Floor of an open liquid channel, under up to 70 mm of water with glycerol. Zero is its wet face, at the axis of a post that stands on it.

The base plate supports it 10 mm below zero, over 120 × 220 mm. Beneath the post turns a magnet wheel, 132 mm across, whose top is 5 mm below zero. The wheel needs 1 mm over it and must stay reachable at both long sides. Its pull falls off quickly with distance, and the floor may not be pierced inside the channel.

The post's foot is round-ended, 36 × 30 × 1.5 mm, long side along the channel. Side walls, 15 and 18.5 mm wide, are cemented along the edges, end plates to the ends. M4 screws pass up into them at ±52, ±95 and 4 mm dowels at ±52, ±62. The post may bring 2.7 N m from a knock. The wet face should show shallow dimples. Quantity: 20 a year.

The wheel sets the section. Cast acrylic sheet of 12 mm, milled underneath to 10 mm because its thickness scatters, fills the height to the base plate, and a 6 mm deep well underneath leaves 4 mm over the magnets and 1 mm of air. The well is 135 mm round, with an 80 mm wide opening to both sides for the wheel's rim.

The post's foot sits in a seat 1.6 mm deep with 0.25 mm round it. That centres the post and still leaves 2.4 mm of unbroken floor.

All holes lie under the walls: 4.5 mm for the screws and 4.2 mm for the dowels, so none opens into the liquid.

Milling suits sheet stock at this number. The wet face stays as cast between its dimples, which are 0.15 mm deep. The piece is annealed before cementing, since machining stress would let the cement craze it.

CAD program (OpenSCAD, mm):

```openscad
// Channel floor. Here z = 0 is its underside, and the wet face is at z = 10. The magnet holder is the magnet wheel.

$fn = 96;

LEAD_IN = 0.4;  // chamfer of bores, sockets and spigots
BOND_GAP = 0.1;  // under the post's foot, for the adhesive
PRINT_GAP = 0.25;  // a side, round a printed piece where it is bonded in
// sunk in the floor: centres and clocks the post, and stiffens its base
FOOT_L = 36;
FOOT_W = 30;
FOOT_H = 1.5;
FOOT_SEAT_L = FOOT_L + 2 * PRINT_GAP;
FOOT_SEAT_W = FOOT_W + 2 * PRINT_GAP;
CHIP_W = 120;
CHIP_L = 220;
FLOOR_T = 10;
THIN_FLOOR_T = 4;  // thin over the magnet holder
DIMPLE_R = 10;
DIMPLE_DEPTH = 0.15;
DIMPLES = [[-27, -15], [-25, -2], [-35, 75], [-27, 72], [-1, 74], [17, 70], [16, 77], [24, 84], [-43, -22], [-43, -13], [-43, 5]];
HOLDER_D = 132;
WELL_D = HOLDER_D + 3;  // room for the holder's nylon to swell
WINDOW_W = 80;  // the holder's rim stands out at both sides
FLOOR_WELL_DEPTH = FLOOR_T - THIN_FLOOR_T;
SCREW_CLEAR_D = 4.5;
DOWEL_SLIP_D = 4.2;
FIXING_X = 52;
SCREW_Y = 95;
DOWEL_Y = 62;
SCREWS = [for (x = [-FIXING_X, FIXING_X], y = [-SCREW_Y, SCREW_Y]) [x, y]];
DOWELS = [for (x = [-FIXING_X, FIXING_X], y = [-DOWEL_Y, DOWEL_Y]) [x, y]];
EPS = 0.01;  // overlap of cutters with the faces they open

// Flat-bottomed hole with its lead-in, sunk down from z = 0.
module seat(diameter, depth) {
    translate([0, 0, -depth])
        cylinder(h = depth + EPS, d = diameter);
    translate([0, 0, -LEAD_IN])
        cylinder(h = LEAD_IN + EPS, r1 = diameter / 2, r2 = diameter / 2 + LEAD_IN + EPS);
}

// Outline of the magnet holder's well, open at both sides.
module well() {
    circle(d = WELL_D, $fn = 360);
    square([WELL_D, WINDOW_W], center = true);
}

// Outline of the seat for the post's foot, long in y.
module foot_seat() {
    hull()
        for (side = [-1, 1])
            translate([0, side * (FOOT_SEAT_L - FOOT_SEAT_W) / 2])
                circle(d = FOOT_SEAT_W);
}

difference() {
    // Floor, with the upper part of the magnet holder's well
    translate([-CHIP_W / 2, -CHIP_L / 2, 0])
        cube([CHIP_W, CHIP_L, FLOOR_T]);
    translate([0, 0, -EPS])
        linear_extrude(FLOOR_WELL_DEPTH + EPS)
            well();

    // Seat for the post's foot
    translate([0, 0, FLOOR_T - FOOT_H - BOND_GAP])
        linear_extrude(FOOT_H + BOND_GAP + EPS)
            foot_seat();
    for (place = DIMPLES)
        translate([place.x, place.y, FLOOR_T + DIMPLE_R - DIMPLE_DEPTH])
            sphere(DIMPLE_R);

    // Holes under the walls
    for (place = SCREWS)
        translate([place.x, place.y, -EPS])
            cylinder(h = FLOOR_T + 2 * EPS, d = SCREW_CLEAR_D);
    for (place = DOWELS)
        translate(place)
            rotate([180, 0, 0])
                seat(DOWEL_SLIP_D, FLOOR_T + EPS);
}
```
